The lower end of a router's upright ball screw has to be kept from whipping, yet stay free to grow along its axis as it warms.

- The screw's axis is 29 mm in front of a flat aluminium plate.
- A sealed ball bearing, 32 mm outside and 9 mm high, is fixed on the screw's end. Below it the journal and a circlip reach 4 mm further.
- The plate has two M6 threads through its 15 mm thickness, 26 mm either side of the axis and 10 mm below the bearing's top face.
- The tool slide passes in front: its back is 52 mm from the plate, and two ribs on it are 74 mm apart, centred on the axis.
- The support must be able to settle to the screw's true position before it is fixed.
- Only light side load, no thrust. 20 a year.

The slide's back and ribs leave a slot of 52 × 74 mm, and the block has to live inside it. It is milled from aluminium flat bar, 70 mm wide, 49.2 mm deep and 20 mm high, and stands 0.3 mm off the plate on shims. That keeps about 2 mm from each rib and 2.5 mm from the slide. The load is light, so aluminium is enough.

The 32 mm H7 bore runs right through with no shoulder. The bearing can slide in it as the screw grows, and 7 mm of bore remains below the journal's end. In front of the bore 4.5 mm of wall is left.

Two screws pass from front to back beside the bore. Their heads are sunk 11 mm, clear of the slide, and M6 × 50 screws then reach 11.5 mm into the plate. The 11 mm counterbores leave 4.5 mm above and below, which sets the height. The 6.6 mm holes give 0.3 mm each way for the block to settle sideways.

Toward or away from the plate the holes give no such play: a back that sat on the plate would hold the bore at 29 mm, wherever the screw truly runs. So the back is milled to 28.7 mm from the bore's axis, which leaves 0.3 mm for the block to settle toward the plate, and it is free to settle away from it. The gap behind the settled block is then measured and filled with shims before the screws are tightened.

The model, in FreeCAD:

```python
"""Lower support. The origin is on the screw's axis at the block's underside; the plate is at y = 29, and the bearing's top face at z = 20."""

import FreeCAD as App
import Part
from FreeCAD import Vector

DOWN = Vector(0, 0, -1)
BACK = Vector(0, 1, 0)
BOTH = (-1, 1)
CLEARANCE = {4: 4.5, 5: 5.5, 6: 6.6, 8: 9, 12: 13.5}
CAP_HEAD = {4: (7, 3), 5: (8.5, 4), 6: (10, 5), 8: (13, 6), 10: (16, 8), 12: (18, 10)}
LEAD_IN = 0.5
SCREW_OFFSET = 29
BEARING_D = 32
SUPPORT_W, SUPPORT_D, SUPPORT_T = 70, 49.5, 20  # the depth is from the plate to the block's front
SUPPORT_SHIM = 0.3  # gap behind the block, filled with shims once it has settled


def clear(at, along, screw, depth, sink):
    """Clearance holes right through, with a counterbore `sink` deep."""
    holes = []
    for point in at:
        hole = Part.makeCylinder(CLEARANCE[screw] / 2, depth, point, along)
        head = Part.makeCylinder((CAP_HEAD[screw][0] + 1) / 2, sink, point, along)
        holes.append(hole.fuse(head))
    return holes


def seat(d, top, depth):
    """An H7 bore on the z axis with a lead-in at its top."""
    bore = Part.makeCylinder(d / 2, depth, Vector(0, 0, top), DOWN)
    lead_in = Part.makeCone(d / 2 + LEAD_IN, d / 2, LEAD_IN, Vector(0, 0, top), DOWN)
    return bore.fuse(lead_in)


def block(x, y, z):
    """A box between pairs of coordinates."""
    return Part.makeBox(x[1] - x[0], y[1] - y[0], z[1] - z[0], Vector(x[0], y[0], z[0]))


def across(width):
    return -width / 2, width / 2


SUPPORT_HOLES = clear([Vector(s * (SUPPORT_W / 2 - 9), SCREW_OFFSET - SUPPORT_D, SUPPORT_T / 2) for s in BOTH], BACK, 6, SUPPORT_D, sink=11)

part = block(across(SUPPORT_W), (SCREW_OFFSET - SUPPORT_D, SCREW_OFFSET - SUPPORT_SHIM), (0, SUPPORT_T))
part = part.cut(seat(BEARING_D, SUPPORT_T, SUPPORT_T))  # the 6002 floats in this bore
for hole in SUPPORT_HOLES:
    part = part.cut(hole)

result = part.removeSplitter()
Part.show(result)
```
